The fork holds the pivot of a rocker that carries a drive wheel and a caster. Origin: chassis top, directly under the pivot; x forward.

- Pivot: a 10 mm pin across the robot, 24 up.
- Rocker: 30 wide, plus a 1 mm bush flange each side. It swings 5° either way, and its underside is 12.5 up when level.
- Chassis, 3 thick: a milled hole for a 5 mm dowel at x 0, a slot for another at x −24, and M6 clearance holes at x 12 and 26, screwed from below.
- A plunger nut ends at x −39, and a rubber buffer begins at x 37.5.

Load: 250 N upward at rest. The wheel runs 42 mm outboard and pushes with up to 145 N, which twists the fork. The wheel's toe depends on this part, so pin and dowels must be square to each other. Indoors, floors mopped. Two per robot, 400 a year.

Two cheeks and a base make a U, which folds from one blank of 4 mm S235. Welding three plates would only add a step.

The cheeks stand 32.8 mm apart. The rocker with its flanges takes 32, and 0.8 mm of end play absorbs the scatter of both bends. The base runs from x −32 to 36, between plunger nut and buffer. The cheeks rise to 37 mm, which leaves 8 mm of steel over the bore, and slope down toward both ends.

Folding cannot hold toe. The 10 mm bore and both dowel holes are therefore drilled and reamed after folding, in one jig. The dowels press into 4.98 mm holes. Wheel thrust twists the fork by 145 N × 42 mm = 6.1 N·m; over 24 mm that is about 250 N on each dowel.

Two 8.7 mm holes take M6 press nuts on the base. They top out at 8 mm, under the rocker's 12.5, and stay clear when it swings. Zinc plating resists mop water.

The part in CadQuery (millimetres):

```python
"""Pivot fork. Its bore and its two dowel holes are reamed in one jig, which sets the wheel straight."""

import cadquery as cq

PLATE_T = 3
CLINCH = {3: (4.2, 6.3, 1.5), 4: (5.4, 7.9, 2), 5: (6.4, 8.7, 2), 6: (8.7, 11, 4)}  # hole, body, height
CHASSIS_Z = 99
CHASSIS_TOP = CHASSIS_Z + PLATE_T
PIVOT_Z = 126
ARM_W = 30
PIN_D = 10
BUSH_FLANGE = (18, 1)
FORK_T, FORK_PLAY = 4, 0.8  # the rocker's end play takes up the scatter of both bends
FORK_GAP = ARM_W + 2 * BUSH_FLANGE[1] + FORK_PLAY
FORK_SCREWS = (12, 26)
FORK_DOWELS = (-24, 0)
DOWEL_PRESS = 4.98


def channel(start, end, width, bottom, top, radius):
    """A block along x whose two lower edges are rounded."""
    return (
        cq.Workplane("XY", origin=(start, 0, bottom))
        .box(end - start, width, top - bottom, centered=(False, True, False))
        .edges("|X and <Z")
        .fillet(radius)
    )


bored = True

half, rise, start, end = FORK_GAP / 2 + FORK_T, PIVOT_Z - CHASSIS_TOP, FORK_DOWELS[0] - 8, FORK_SCREWS[1] + 10

side = (
    cq.Workplane("XZ")
    .polyline([(start, 0), (end, 0), (end, 18), (12, rise + 13), (-12, rise + 13), (start, 18)])
    .close()
    .extrude(half, both=True)
    .edges("|Y and (not <Z) and (not >Z)")
    .fillet(3)
    .edges("|Y and >Z")
    .fillet(10)
)

fork = (
    channel(start, end, 2 * half, 0, rise + 13, 2 * FORK_T)
    .cut(channel(start - 1, end + 1, FORK_GAP, FORK_T, rise + 14, FORK_T))
    .intersect(side)
    .copyWorkplane(cq.Workplane("XY"))
    .pushPoints([(x, 0) for x in FORK_SCREWS])
    .circle(CLINCH[6][0] / 2)
    .cutBlind(FORK_T)
)
if bored:
    fork = fork.cut(cq.Workplane("XZ").center(0, rise).circle(PIN_D / 2).extrude(half, both=True))
    fork = (
        fork.copyWorkplane(cq.Workplane("XY"))
        .pushPoints([(x, 0) for x in FORK_DOWELS])
        .circle(DOWEL_PRESS / 2)
        .cutBlind(FORK_T)
    )

result = fork
```
